- Centres a chuck body on an A2-6 spindle nose. Datum: its front face, inside the body; angles run from the chuck's jaw line.
- Body: recess 170 diameter, 5 deep; four M6 threads on 150, at 30, 150, 210 and 330 degrees, 12 mm deep.
- Spindle: taper 106.375 diameter at the spindle's face, 7.125 degrees a side, nose 14 high. Six M12 bolts on 133.4, at 60, 90, 120, 240, 270 and 300 degrees. A 19.05 drive button on the same circle at 0 degrees needs a 9 mm deep pocket.
- The chuck's plunger, a ring 106 inside and 116 outside with two slots 18.5 wide, stops on the front face with 23.2 kN. Its outer edge has a 1 mm chamfer, so it lands on 114 outside.
- Up to 5,000 rpm, 300 N m; often removed and refitted.
- Yearly need: 600.

Taper and faces set the chuck's run-out and must survive refitting. The adapter is therefore 42CrMo4: turned from a rolled ring, drilled, hardened, ground and balanced.

- It is 17 mm thick, so the 14 mm nose stays 3 mm short of the front face and seats on taper and face only.
- The taper runs right through and narrows to 102.1 mm at the front. The plunger's ring therefore lands fully on the face: 23,200 N on about 1,230 mm² is 19 MPa.
- The rim is 169.98 mm, a 0.02 mm play in the recess.
- The spindle bolts pass through 13 mm holes and clamp body and adapter together. The four M6 screws only hold the two together off the machine; their heads sink 7 mm, below the rear face.
- The button's pocket is 19.5 mm wide, with a twin opposite for balance.

The model, in OpenSCAD:

```openscad
// Adapter. Origin: the middle of the front face.

$fn = 96;

SEAT_PLAY = 0.02;
LEAD_IN = 1;
CLEAR = [[5, 5.5], [6, 6.6], [8, 9], [12, 13]];
CBORE = [[5, 10], [6, 11], [8, 14], [12, 19]];
BOLT_M = 12;
BOLT_PCD = 133.4;
BOLT_ANGLES = [60, 90, 120, 240, 270, 300];
RECESS_D = 170;
TAPER_D = 106.375;
TAPER_ANGLE = 7.125;
BUTTON_D = 19.5;
BUTTON_DEPTH = 9;
ADAPTER_T = 17;
ADAPTER_M = 6;
ADAPTER_PCD = 150;
ADAPTER_ANGLES = [30, 150, 210, 330];
ADAPTER_SINK = 7;
eps = 0.01;

module circle_of(pcd, angles) {
    for (a = angles)
        rotate([0, 0, a]) translate([pcd / 2, 0, 0]) children();
}

module from_rear(z) {
    translate([0, 0, z]) rotate([180, 0, 0]) children();
}

// Goes down from z = 0
module hole(d, depth) {
    translate([0, 0, -depth]) cylinder(d = d, h = depth + eps);
}

module screw_hole(m, sink) {
    hole(lookup(m, CLEAR), ADAPTER_T + eps);
    hole(lookup(m, CBORE), sink);
}

// Ring with the tapered bore, wide at the rear
module ring() {
    r = (RECESS_D - SEAT_PLAY) / 2;
    bore_r = TAPER_D / 2;
    rotate_extrude($fn = 360)
        polygon([
            [bore_r - ADAPTER_T * tan(TAPER_ANGLE), 0],
            [bore_r - LEAD_IN * sin(TAPER_ANGLE), -ADAPTER_T + LEAD_IN * cos(TAPER_ANGLE)],
            [bore_r + LEAD_IN, -ADAPTER_T],
            [r - LEAD_IN, -ADAPTER_T],
            [r, -ADAPTER_T + LEAD_IN],
            [r, -LEAD_IN],
            [r - LEAD_IN, 0]
        ]);
}

module adapter() {
    difference() {
        ring();
        circle_of(BOLT_PCD, BOLT_ANGLES)
            hole(lookup(BOLT_M, CLEAR), ADAPTER_T + eps);
        from_rear(-ADAPTER_T) {
            circle_of(BOLT_PCD, [0, 180])  // two, for balance
                hole(BUTTON_D, BUTTON_DEPTH);
            circle_of(ADAPTER_PCD, ADAPTER_ANGLES)
                screw_hole(ADAPTER_M, ADAPTER_SINK);
        }
    }
}

adapter();
```
